- Keeps two taper roller bearings apart on the elbow pin of a lifting arm, and is the surface on which the joint's friction pad rubs.
- Datum: the pin's axis, z = 0 midway between the bearings.
- Pin: 29.98 mm, slid in by hand.
- Bearing cones: end faces at z ±38, 36 mm across; their cages begin outside that. This length sets the preload.
- Two lip seals, chosen to suit, run on it at z ±28 to ±35, in housing bores up to 48 mm.
- The pad, 18 mm across and hollowed to suit, presses at z = 0 with 5 kN at a friction of 0.35. It must resist 24 N m.
- A nut clamps cones and spacer with 20 kN. The spacer must turn with the pin.
- Grease at the ends, dry at the pad; ±160° of slow turning. 300 a year.

This is a plain sleeve, and its outside diameter is the real choice. At 35 mm it suits a standard seal, stays within the cones' 36 mm faces, and gives the pad 5,000 × 0.35 × 0.0175 = 31 N m, above the 24 needed.

The bore is 30.1 mm, so the pin slides through and also backs the thin wall under the pad. The ring left has 250 mm²; 20 kN put 80 MPa on it, easy for 42CrMo4. Friction of 0.12 at both end faces holds 20,000 × 0.12 × 0.0163 × 2 = 78 N m, so the pad cannot turn the sleeve on the pin.

It is turned from tube, then ground outside where seals and pad run. Its 76 mm length is matched to the bearing pair for a light preload. Chamfers of 0.5 mm outside leave its ends 34 mm across, too blunt to enter the seal lips unaided: a 35 mm seal wants a taper down to about 32. That would take most of the end faces, so the spacer is pushed through the seals behind a smooth tapered plug, 34 mm across where it meets the spacer and under 32 at its nose. A torn lip would let grease onto the pad.

CAD program (CadQuery, mm):

```python
"""Elbow spacer. Matched to its pair of bearings for a light preload. The pin's nut clamps it between the cones with 20 kN, which holds 78 N m against the drag."""

import cadquery as cq

ELBOW_BEARING = (30, 55, 17, 13)
LEAD_IN = 0.5
BOSS_H = 110
ELBOW_SPACER = (ELBOW_BEARING[0] + 0.1, 35, BOSS_H - 2 * ELBOW_BEARING[2])  # between the cones: bore, outside, length

hole, r, end = (size / 2 for size in ELBOW_SPACER)
spacer = (
    cq.Workplane("XY")
    .workplane(offset=-end)
    .circle(r)
    .circle(hole)
    .extrude(2 * end)
    .faces("|Z")
    .edges(cq.selectors.RadiusNthSelector(0))
    .chamfer(0.3)
    .faces("|Z")
    .edges(cq.selectors.RadiusNthSelector(-1))
    .chamfer(LEAD_IN)
)

result = spacer
```
